- The arm turns a small garden winch by hand. Its datum is the axle's centre line.
- Axle: a 12.7 mm wooden journal, glazed, fills the arm's full thickness. It has a 3.2 mm cross pilot at the arm's mid-thickness for a 4.2 × 25 mm screw, which has to carry the torque.
- Torque to lift the load: 410 N·mm dry, about 550 N·mm damp. The hand should need no more than 5 N when dry.
- Grip: a 9 mm dowel, glued in, parallel to the axle and pointing away from the winch.
- Room: the journal gives 18 mm of length for the arm. Roof trim comes within 148 mm of the axle in the arm's plane.
- Outdoors. 5,000 a year.

Hand force sets the radius: 410 / 5 = 82 mm at least. I take 84 mm, which gives 4.9 N. The arm's end then sweeps a 100 mm radius, well inside the trim.

The arm is 30 × 18 mm spruce strip, sawn to 114 mm with the grain along it and drilled in a jig. The strip's 18 mm is just what the journal offers. Bending is negligible, so the wood round the holes decides the outline. There are 8.5 mm beside and beyond the axle's bore, and 10 mm beyond the grip's.

- **Axle bore:** 13 mm, a slip fit over the glazed journal.
- **Grip bore:** 9.1 mm, right through, which leaves 0.1 mm for glue over the full 18 mm.
- **Cross screw:** a 4.5 mm hole, 26 mm deep from one edge. It passes the near wall and the bore and goes 4.5 mm into the far wall. The screw bites in the journal and bears on the near wall; only its point reaches the far one.

The part in CadQuery (millimetres):

```python
"""Crank arm."""

from math import radians, tan
import cadquery as cq

GLUE_GAP = 0.1
AXLE_SCREW_HOLE = 4.5
AXLE_SCREW_L = 25
POST_T = 18
POST_W = 30
CRANK_BORE = 13
CRANK_L = 114
CRANK_R = 84
GRIP_D = 9

# Arm with the axle bore and the grip hole
arm = (
    cq.Workplane("YZ")
    .moveTo(-CRANK_R / 2, 0).rect(CRANK_L, POST_W)
    .moveTo(0, 0).circle(CRANK_BORE / 2)
    .moveTo(-CRANK_R, 0).circle((GRIP_D + GLUE_GAP) / 2)
    .extrude(POST_T / 2, both=True)
)

# Axle screw hole, with the drill's conical tip
screw_r = AXLE_SCREW_HOLE / 2
screw_bottom = POST_W / 2 - (AXLE_SCREW_L + 1)
screw_hole = (
    cq.Workplane("XZ")
    .polyline([
        (0, POST_W / 2),
        (screw_r, POST_W / 2),
        (screw_r, screw_bottom),
        (0, screw_bottom - screw_r / tan(radians(59))),
    ])
    .close()
    .revolve(360, (0, 0), (0, 1))
)

result = arm.cut(screw_hole)
```
